A plug-in switch must not come off its busway duct while it is ON. A hook inside the unit shall reach through the rear wall and hold on to the duct.

Positions are from the hook's pivot, a 6 mm journal; y to the rear, z up.

- The switch moves a 7 mm runner from y = −67.0, z = −39.0 (OFF) to y = −58.2, z = −51.2 (ON). Halfway it comes 2.1 mm closer to the pivot.
- The rear wall is at y = 18.5 to 20. Its opening is 8 mm wide, from z = −17 to 7, and the hook enters through it from inside.
- The edge of the duct's opening has its underside at z = 10 and its rear face at y = 54.
- At OFF the hook must pass under that edge freely.
- At ON it holds a pull of 200 N.
- One per unit, 2,000 a year.

The runner turns the hook by 11°. At 58 to 64 mm behind the pivot this lifts a barb by about 12 mm. At OFF its top is at z = 5, so it clears the duct's edge by 5 mm and also fits through the wall's opening. At ON it stands some 6 mm up behind the edge.

At ON the barb's top corner bears on the edge, some 15 mm above the pivot. A pull of 200 N therefore tries to turn the hook out of hold, but the runner resists it with only 200 × 15 / 77 = 39 N.

The shank is 12 mm deep and 2.28 mm thick. At ON it slopes down toward the pivot, where its middle lies 21 mm below the pull at the barb's top. The stress there is 200 × 21 / (2.28 × 12² / 6) + 200 / 27 = 84 MPa, low for S235.

A slot, 7.2 mm wide, takes up the runner's change in distance. The barb's rear slopes to lead it in. Everything lies in one plane, so the hook is a flat laser-cut plate, tumbled and zinc plated, without a bend.

CAD program (build123d, mm):

```python
"""Duct hook. At ON its barb rises behind the edge of the duct's opening."""

from math import atan2, cos, degrees, radians, sin
from build123d import *

def swing(radius, angle):
    """(y, z) of a point that has swung forward from upright about the blades' axis."""
    return -radius * sin(radians(angle)), radius * cos(radians(angle))


def polar(radius, angle):
    return radius * cos(radians(angle)), radius * sin(radians(angle))


PLATE = 2.28
PLAY = 0.2
JOURNAL_D = 6
RUNNER_D = 7
CAM_SWING = 98
CAM_RADIUS, CAM_START = 42, 183
CAM_PINS = [swing(CAM_RADIUS, CAM_START - turn) for turn in (0, CAM_SWING)]  # at OFF and at ON
FORK_ROW = 38
FORK_ANGLES = [degrees(atan2(-y, FORK_ROW - z)) for y, z in CAM_PINS]
FORK_LEAN = (FORK_ANGLES[1] - FORK_ANGLES[0]) / 2  # each way from upright
HOOK_PIVOT = (75, 92)
HOOK_CRANK = 17
HOOK_BEARING = degrees(atan2(HOOK_PIVOT[1] - FORK_ROW, HOOK_PIVOT[0]))  # from the fork's pivot
HOOK_RIVET = Vector(0, FORK_ROW) + Vector(polar(HOOK_CRANK, HOOK_BEARING + FORK_LEAN)) - Vector(HOOK_PIVOT)  # from the hook's pivot


def outline(*corners):
    """A closed outline; a corner is (x, y), or (x, y, radius)."""
    with BuildSketch() as sketch:
        Polygon(*[c[:2] for c in corners], align=None)
        for x, y, radius in (c for c in corners if len(c) == 3):
            fillet(sketch.vertices().sort_by_distance((x, y, 0))[0], radius)
    face = sketch.face()
    return face if face.normal_at().Z > 0 else -face


def holes(points, d):
    with Locations(*points):
        Circle(d / 2, mode=Mode.SUBTRACT)


def slot(start, end, width):
    SlotCenterPoint((Vector(start) + Vector(end)) / 2, end, width, mode=Mode.SUBTRACT)


(y, z, _), along = HOOK_RIVET, HOOK_RIVET.normalized()
with BuildPart() as hook:
    with BuildSketch(Plane.YZ):
        add(outline((y - 11, z - 1, 6), (-50, 0, 14), (4, 9.5, 6), (14, -3, 4), (58, -3, 1.5), (58, 5, 1), (64, 5, 2), (72, -7, 3), (72, -15, 3),
                    (-39, -15, 10), (y + 4, z - 12, 6)))
        slot(HOOK_RIVET - along * 3, HOOK_RIVET + along * 0.5, RUNNER_D + PLAY)
        holes([(0, 0)], JOURNAL_D + PLAY)
    extrude(amount=PLATE)

result = hook.part
```
